Needed: a closure for the round cable chamber in the underside of a robot's cast base, 400 a year.

1. The chamber opens downward, about 164 mm across. Round it runs a machined seat, 208 mm in outside diameter, with four M5 threads on a 186 mm circle.
2. The seat lies 8 mm above the plate on which the base stands. Everything, screw heads included, must fit in that height.
3. That plate has a 40 mm hole in its middle, through which dust and damp air rise from a hollow column.
4. It carries no load. It comes off when the bolts inside the chamber are tightened, with the base lifted off its stand.

With no load and only dust to stop, a flat disc is enough. It is laser-cut from 1.5 mm steel DC01 and zinc-plated, since damp air from the column reaches its underside.

The disc is 204 mm across, 2 mm clear of the recess all round, and overlaps the opening by about 20 mm. Four 6 mm holes on the 186 mm circle give the M5 screws play, and 6 mm of sheet is left outside each.

Height is the one tight size. The sheet takes 1.5 mm and a button head 2.8 mm of the 8 mm, so some 3.7 mm stays free above the plate below.

The part in CadQuery (millimetres):

```python
"""Bottom cover."""

import cadquery as cq

SHEET_THIN = 1.52
GUARD_HOLE = 6
BOTTOM_COVER_D = 204

result = (
    cq.Workplane("XY")
    .circle(BOTTOM_COVER_D / 2)
    .extrude(SHEET_THIN)
    .faces(">Z")
    .workplane(origin=(0, 0, SHEET_THIN))
    .polarArray(186 / 2, 45, 360, 4)
    .hole(GUARD_HOLE)
)
```
